Front half of a life-size robot's chest cover. Visitors must still see the shoulder drives from either side.

Datum: the chest deck's top face, the robot's middle plane and the seam plane between front and back covers.

- Fixings: brackets inside the cover bridge the seam and take 3.5 mm thread-forming screws 10 mm ahead of it. They lie 62 and 116 mm out on each side at the top, and 140 mm out underneath.
- Neck: a 25 mm post on an axis 16 mm ahead of the seam. The turning neck sleeve, 104 mm across, begins 318.6 mm above the deck.
- Waist: a 76.2 mm column, 8 mm behind the seam, passes through the floor.
- Inside: the deck reaches 132 mm ahead and 138 mm to each side. Air tanks of 31 mm radius stand 100 mm ahead and 88 mm out, 145 mm high.
- The hanging arms begin about 178 mm out.
- No load but its own weight and light knocks, indoors. Two a year.

This is a large, thin, curved skin made twice a year, so it is vacuum-formed from 6 mm ABS over a simple tool and then milled to its edges. The draw about doubles the sheet's area, so the skin comes out about 3 mm thick on average, and thinner on the walls near the seam. The walls lean in 3.5° from the seam so that it releases.

It stands 390 mm high and reaches 178 mm ahead of the seam, which clears the deck and tanks. The skin bends back at a soft crease 140 mm out and simply ends at 162 mm. That leaves each side open to the drives and about 16 mm to the hanging arms. A shallow flute runs beside the crease.

The neck opening is 70 mm across and the waist opening 84 mm, which leaves 3.9 mm round the column. A tapered window with rounded corners is cut below the neck.

Six 4 mm holes, square to the skin, are drilled in a jig. The seam edge is held back 0.3 mm.

The model, in build123d:

```python
"""Chest front."""

import functools
import math
from itertools import accumulate
from build123d import *

UP = (0, 0, 1)
DOWN = (0, 0, -1)
FORE = (-1, 0, 0)
RIGHT = (0, 1, 0)
COLUMN_X = 24
DECK_TOP = 883
CONDUIT_AT = (52, 108)
SKIN = 3
SKIRT = 16
DRAFT = 3.5
SEAM_GAP = 0.3
SEAM_SCREW = 10
CHEST_SEAM, CHEST_CREASE, CREASE_SOFT, CHEST_HALF = 16, 140, 3.5, 162
FLUTE_Y, FLUTE_SOFT, FLUTE = 150, 7.5, (0, 0, 0, 2.5, 4, 4, 4, 2.5, 0, 0, 0, 0)  # a scoop beside the front's crease; its depth at each point of the outline
CHEST = {"front": ([(1200, 0), (1192, 62), (1169, 114), (1132, 152), (1080, 173), (1012, 178), (942, 172), (884, 159), (840, 143), (822, 110), (814, 58), (810, 0)],
                   [(1172, 0), (1165, 56), (1143, 103), (1110, 139), (1066, 161), (1008, 167), (942, 160), (886, 148), (845, 133), (828, 102), (820, 54), (816, 0)],
                   [(1150, 0), (1143, 50), (1122, 90), (1092, 116), (1053, 134), (1002, 144), (942, 144), (888, 139), (849, 128), (832, 97), (825, 51), (821, 0)]),
         "back": ([(1200, 0), (1191, 56), (1168, 106), (1130, 147), (1080, 172), (1020, 181), (955, 172), (895, 152), (848, 133), (823, 102), (814, 54), (810, 0)],
                  [(1172, 0), (1165, 52), (1145, 96), (1113, 133), (1070, 155), (1016, 162), (955, 153), (897, 135), (853, 118), (829, 90), (820, 48), (816, 0)],
                  [(1150, 0), (1143, 48), (1125, 86), (1098, 116), (1060, 134), (1012, 139), (955, 131), (899, 116), (858, 103), (835, 78), (826.5, 42), (823, 0)])}
NECK_HOLE, WAIST_HOLE, CONDUIT_SLOT = 70, 84, 20
COLLAR_WINDOW = [(-62, 1172), (62, 1172), (36, 1088), (-36, 1088)]
CHEST_TOP_SCREWS, CHEST_LOW_SCREW = (62, 116), 140
HANGING = (Align.CENTER, Align.CENTER, Align.MAX)


def tan(degrees):
    return math.tan(math.radians(degrees))


def moved(points, u, v):
    return [(a + u, b + v) for a, b in points]


def facing(point, out):
    return Plane(point, z_dir=out).location


def block(x0, x1, y0, y1, z0, z1, mode=Mode.ADD):
    with Locations(((x0 + x1) / 2, (y0 + y1) / 2, (z0 + z1) / 2)):
        Box(abs(x1 - x0), abs(y1 - y0), abs(z1 - z0), mode=mode)


def bore(points, out, d, depth, lead=0.0):
    with Locations(*(facing(p, out) for p in points)):
        Cylinder(d / 2, depth, align=HANGING, mode=Mode.SUBTRACT)
        if lead:
            Cone(d / 2, d / 2 + lead, lead, align=HANGING, mode=Mode.SUBTRACT)


def dish(rings, wall=0.0, at=Plane.XY):
    """One side of a formed shell: rings (x, [(y, z), ...]) arch over the seam at z = 0. With a wall it is the room inside,
    which runs on below the seam and is the shape of the forming tool."""
    grid = [[Vector(x, y, z) for y, z in points] for x, points in rings]
    sections = []
    for k, ring in enumerate(grid):
        inward = math.copysign(tan(DRAFT), ring[-1].Y - ring[0].Y)
        ways = [Vector(0, inward, 1).normalized(), Vector(0, inward, -1).normalized()]
        steps = [0, *accumulate((b - a).length for a, b in zip(grid[len(grid) // 2], grid[len(grid) // 2][1:]))]
        stretch = sum((b - a).length for a, b in zip(ring, ring[1:])) / steps[-1]
        curve = lambda points: Edge.make_spline(points, [w * stretch for w in ways], parameters=steps, scale=False)
        if wall:
            outer, points = curve(ring), []
            for i, p in enumerate(ring):
                along = (grid[min(k + 1, len(grid) - 1)][i] - grid[max(k - 1, 0)][i])
                across = outer.tangent_at(p).cross(Vector(1, 0, 0)) * math.copysign(1, inward)
                points.append(p + across * wall * math.hypot(1, along.dot(across) / along.X))
            feet = [p + w * ((-SKIRT - p.Z) / w.Z) for p, w in zip((points[0], points[-1]), ways)]
            edges = [curve(points), *Wire.make_polygon([points[-1], feet[1], feet[0], points[0]], close=False).edges()]
        else:
            edges = [curve(ring), Edge.make_line(ring[-1], ring[0])]
        sections.append(at * Wire(edges))
    return Solid.make_loft(sections)


def surface(solid, inside, out):
    """Where a ray from inside leaves the solid, and the normal there."""
    point, normal = max(solid.find_intersection_points(Axis(inside, out)), key=lambda hit: hit[0].dot(Vector(out)))
    return point, normal if normal.dot(Vector(out)) > 0 else -normal


def screw_holes(seats, d, depth):
    """Holes square to a curved skin, from just outside it."""
    for point, normal in seats:
        bore([point + normal], normal, d, depth + 1)


WAY = {"front": -1, "back": 1}


@functools.cache
def chest_form(half, wall=0.0):
    middle, crease, edge = CHEST[half]
    rings = []
    for y in range(-180, 181, 6):
        past = CREASE_SOFT * math.log1p(math.exp((abs(y) - CHEST_CREASE) / CREASE_SOFT))
        bulge, flank = (abs(abs(y) - past) / CHEST_CREASE) ** 2.2, past / (CHEST_HALF - CHEST_CREASE)
        points = [[m + (c - m) * bulge + (e - c) * flank for m, c, e in zip(*corner)] for corner in zip(middle, crease, edge)]
        scoop = math.exp(-((abs(y) - FLUTE_Y) / FLUTE_SOFT) ** 2) * (half == "front")
        rings.append((y, [(WAY[half] * (z - DECK_TOP), reach - scoop * deep) for (z, reach), deep in zip(points, FLUTE)]))
    return dish(rings, wall, Plane((0, 0, 0), x_dir=RIGHT, z_dir=(WAY[half], 0, 0)))


@functools.cache
def chest_seats(half, sides=(-1, 1)):
    """Screw seats beside the seam, over each shoulder and under each side."""
    x = WAY[half] * SEAM_SCREW
    return ([surface(chest_form(half), (x, s * y, 100), UP) for s in sides for y in CHEST_TOP_SCREWS],
            [surface(chest_form(half), (x, s * CHEST_LOW_SCREW, 100), DOWN) for s in sides])


half = "front"

with BuildPart() as shell:
    add(chest_form(half))
    block(WAY[half] * SEAM_GAP, WAY[half] * 250, -CHEST_HALF, CHEST_HALF, -100, 350, Mode.INTERSECT)
    add(chest_form(half, SKIN), mode=Mode.SUBTRACT)
    bore([(-CHEST_SEAM, 0, 330)], UP, NECK_HOLE, 60)
    bore([(COLUMN_X - CHEST_SEAM, 0, -90)], DOWN, WAIST_HOLE, 40)
    if half == "front":
        with BuildSketch(Plane.YZ.offset(-60)) as window:
            Polygon(*moved(COLLAR_WINDOW, 0, -DECK_TOP), align=None)
            fillet(window.vertices(), 16)
        extrude(amount=150, dir=FORE, mode=Mode.SUBTRACT)
    else:
        with BuildSketch(Plane.XY.offset(-90)) as slots:  # back cover only: slots for two cable conduits, open to the seam so that it comes off past them
            with Locations(*((0, s * CONDUIT_AT[1]) for s in (-1, 1))):
                SlotCenterToCenter(2 * (CONDUIT_AT[0] - CHEST_SEAM), CONDUIT_SLOT)
        extrude(slots.sketch, 40, mode=Mode.SUBTRACT)
    screw_holes(sum(chest_seats(half), []), 4, 5)

result = shell.part
```
